On each side of a spraying drone a battery drops in from above and is swapped many times a day. This part holds it against the frame.

Datum: the middle of the frame beam's outer face, at the holder's lower edge; x along the beam, y outward, z up.

- Beam: face 60 mm high, from z = 6 to 66, with M4 threads at x = ±140, z = 19 and 53.
- Battery: 96 mm thick and 244 mm long over its end ribs, standing 1.2 mm off the beam. A wider head on top, 252 mm long, rests on the holder at z = 98; its rim is 2.5 mm thick, with the outer side at y = 99. It continues below the holder.
- Latch: a spring plunger with an M8 x 0.75 body needs 9 mm of thread at one end. Its 5 mm pin lies along x at y = 49, z = 80, just over a ledge on the battery.
- Battery mass 8.5 kg, doubled in a hard landing.
- It must find its way in with gloved hands.
- 3,000 a year.

The beam already makes one side of the pocket, so the holder is only a U-shaped band round the other three. It is moulded in glass-filled nylon, which slides well against the battery's case and gives a little in a knock.

The pocket is 245.6 mm long and reaches 98.4 mm out, for a loose fit on the case. The band is 98 mm high, so the upper edges of its two ends are the rest for the battery's head: 170 N in a hard landing, 85 N on each. The top of its outer wall is flared to lead the battery in; the head's rim stands over the flare, 2 mm inside the wall's edge, and puts no load there.

The wall is 3 mm. Three ribs run right round it, joined by uprights, and keep the band from spreading. Twenty windows between them save plastic. The ends open slightly toward the beam so that the core can draw.

Feet at both ends lie on the beam for the four screws. A boss on one end gives the latch its thread, tapped straight into the nylon.

The model, in FreeCAD:

```python
"""Battery cradle. A lattice band on the side beam, with a flared mouth and a boss for the pack's catch; z = 0 is its lower edge."""

import math
import FreeCAD as App
import Part
from FreeCAD import Vector

DRAFT = 1
LEAST_DRAFT = 0.6
CLEAR = {3: 3.4, 4: 4.5, 5: 5.5, 6: 6.6, 8: 8.4}     # clearance holes
BACK = Vector(-1, 0, 0)
LEFT = Vector(0, 1, 0)
BOTH = (1, -1)
ARM_Z = 568
BEAM_H = 60
FACE_SCREW_Z = 17
CRADLE_SCREW_X = 140
CATCH_THREAD = 8
CATCH_PITCH = 0.75
CATCH_PIN = 5
PACK_L = 234
PACK_T = 96
PACK_GAP = 1.2
PACK_RIM = 5
PACK_LEDGE = 609
HEAD_RIM = 630
CRADLE_LOW, CRADLE_WALL, CRADLE_RIB, CRADLE_FOOT, LATTICE = 532, 3, 6, 4, 10
SIDE = App.Placement(Vector(), App.Rotation(Vector(1, 0, 0), Vector(0, 0, 1), Vector(0, -1, 0)))     # sketch x, z; rises along -y
END = App.Placement(Vector(), App.Rotation(Vector(0, 1, 0), Vector(0, 0, 1), Vector(1, 0, 0)))       # sketch y, z; rises along +x


def slope(length, angle=DRAFT):
    return length * math.tan(math.radians(angle))


def outline(points, r=0):
    """A polygon with corners of radius r; a third number is that corner's own radius."""
    corners = []
    for before, p, after in zip(points[-1:] + points[:-1], points, points[1:] + points[:1]):
        radius = p[2] if len(p) > 2 else r
        corner = Vector(p[0], p[1], 0)
        a = (Vector(before[0], before[1], 0) - corner).normalize()
        b = (Vector(after[0], after[1], 0) - corner).normalize()
        half = a.getAngle(b) / 2
        reach = radius / math.tan(half)
        middle = corner + (a + b).normalize() * (radius / math.sin(half) - radius)
        corners.append((corner + a * reach, middle, corner + b * reach, radius))
    edges = []
    for (start, middle, end, radius), following in zip(corners, corners[1:] + corners[:1]):
        if radius:
            edges.append(Part.Arc(start, middle, end).toShape())
        edges.append(Part.LineSegment(end, following[0]).toShape())
    return Part.Wire(edges)


def slab(w, h, r=0, x=0, y=0):
    return outline([(x - w / 2, y - h / 2), (x + w / 2, y - h / 2), (x + w / 2, y + h / 2), (x - w / 2, y + h / 2)], r)


def prism(w, h, r, x, y, start, end, draft, on):
    """A slab from start to end along the plane's normal; it narrows toward the end by the draft."""
    s = slope(abs(end - start), draft)
    wide = slab(w, h, r, x, y).translated(Vector(0, 0, start))
    narrow = slab(w - 2 * s, h - 2 * s, max(r - s, 0), x, y).translated(Vector(0, 0, end))
    return Part.makeLoft([wide, narrow], True, True).transformed(on.toMatrix())


def drill(holes):
    """Holes given as (mouth, direction, diameter, depth), with "tap" (and a fine pitch) or "ream" after those that are finished so."""
    return [Part.makeCylinder(d / 2, depth, Vector(*mouth), way) for mouth, way, d, depth, *_ in holes]


CRADLE_HALF, CRADLE_OUT = PACK_L / 2 + PACK_RIM + 0.8, PACK_T + 2 * PACK_GAP
CRADLE_H, CRADLE_BOSS = HEAD_RIM - CRADLE_LOW, 9
PACK_CATCH = (CRADLE_HALF + 0.5 + CRADLE_BOSS, CRADLE_OUT / 2, PACK_LEDGE + CATCH_PIN / 2 + 0.3 - CRADLE_LOW)
CRADLE_HOLES = [(PACK_CATCH, BACK, CATCH_THREAD, CRADLE_BOSS + 0.2, "tap", CATCH_PITCH)]


def cradle_plan(grow):
    """y = 0 is the beam's face; the ends open toward it for draft."""
    half = CRADLE_HALF + grow
    return outline([(half + slope(CRADLE_OUT + 10, LEAST_DRAFT), -10), (half, CRADLE_OUT + grow, 3 + grow), (-half, CRADLE_OUT + grow, 3 + grow), (-half - slope(CRADLE_OUT + 10, LEAST_DRAFT), -10)])


def cradle_flare():
    x = 3 - CRADLE_HALF
    points = [Vector(x, CRADLE_OUT - 0.5, CRADLE_H - 4), Vector(x, CRADLE_OUT + 2.7, CRADLE_H + 0.2), Vector(x, CRADLE_OUT - 0.5, CRADLE_H + 0.2)]
    return Part.Face(Part.makePolygon(points + points[:1])).extrude(Vector(-2 * x, 0, 0))


ribs = (1.5, CRADLE_H / 2, CRADLE_H - 1.5)
rows = [(a + b) / 2 for a, b in zip(ribs, ribs[1:])]
pitch = 2 * (CRADLE_HALF - 4) / LATTICE
face, flank = CRADLE_OUT + CRADLE_WALL, CRADLE_HALF + CRADLE_WALL

cradle = Part.Face(cradle_plan(CRADLE_WALL)).extrude(Vector(0, 0, CRADLE_H))
added, holes = [], []
for z in ribs:
    rims = [cradle_plan(CRADLE_WALL + grow).translated(Vector(0, 0, z + dz))
            for grow, dz in ((0, -1.5), (CRADLE_RIB, -1.2), (CRADLE_RIB, 1.2), (0, 1.5))]
    added.append(Part.makeLoft(rims, True, True))
for k in range(LATTICE + 1):
    added.append(prism(2.4, CRADLE_H - 2, 0, (k - LATTICE / 2) * pitch, CRADLE_H / 2, 1 - face, -face - CRADLE_RIB + 1.5, 2, SIDE))
for side in BOTH:
    for y in (46, 70, 94):
        added.append(prism(2.4, CRADLE_H - 2, 0, y, CRADLE_H / 2, side * (flank - 1), side * (flank + CRADLE_RIB - 1.2), 2, END))
    foot = outline([(side * (flank - 1), 0), (side * (CRADLE_SCREW_X + 10), 0), (side * (CRADLE_SCREW_X + 10), CRADLE_FOOT - 0.5), (side * (flank - 1), CRADLE_FOOT - 0.2)])
    foot = Part.Face(foot).extrude(Vector(0, 0, CRADLE_H))
    added.append(foot.common(prism(20, BEAM_H, 0, 0, ARM_Z - CRADLE_LOW, side * (flank - 2), side * (flank + 40), DRAFT, END)))
    holes += drill([((side * CRADLE_SCREW_X, 0, ARM_Z - CRADLE_LOW + b * FACE_SCREW_Z), LEFT, CLEAR[4] + 0.5, CRADLE_FOOT) for b in BOTH])
boss = PACK_CATCH[0] - (flank - 1)
added.append(Part.makeCone(CATCH_THREAD - 0.2, CATCH_THREAD - 0.2 - slope(boss), boss, Vector(flank - 1, *PACK_CATCH[1:]), Vector(1, 0, 0)))
cradle = cradle.multiFuse(added)

windows = [prism(8.4, 26, 3.5, (k - (LATTICE - 1) / 2) * pitch, z, -face - 0.1, -CRADLE_OUT + 0.1, 2, SIDE)
           for k in range(LATTICE) for z in rows]
cradle = cradle.cut(windows + holes + drill(CRADLE_HOLES))
cradle = cradle.cut(Part.Face(cradle_plan(0)).extrude(Vector(0, 0, CRADLE_H + 2)).translated(Vector(0, 0, -1)))
cradle = cradle.cut(cradle_flare())
cradle = cradle.cut(Part.makeBox(400, 20, CRADLE_H + 2, Vector(-200, -20, -1)))

result = cradle.removeSplitter()
Part.show(result)
```
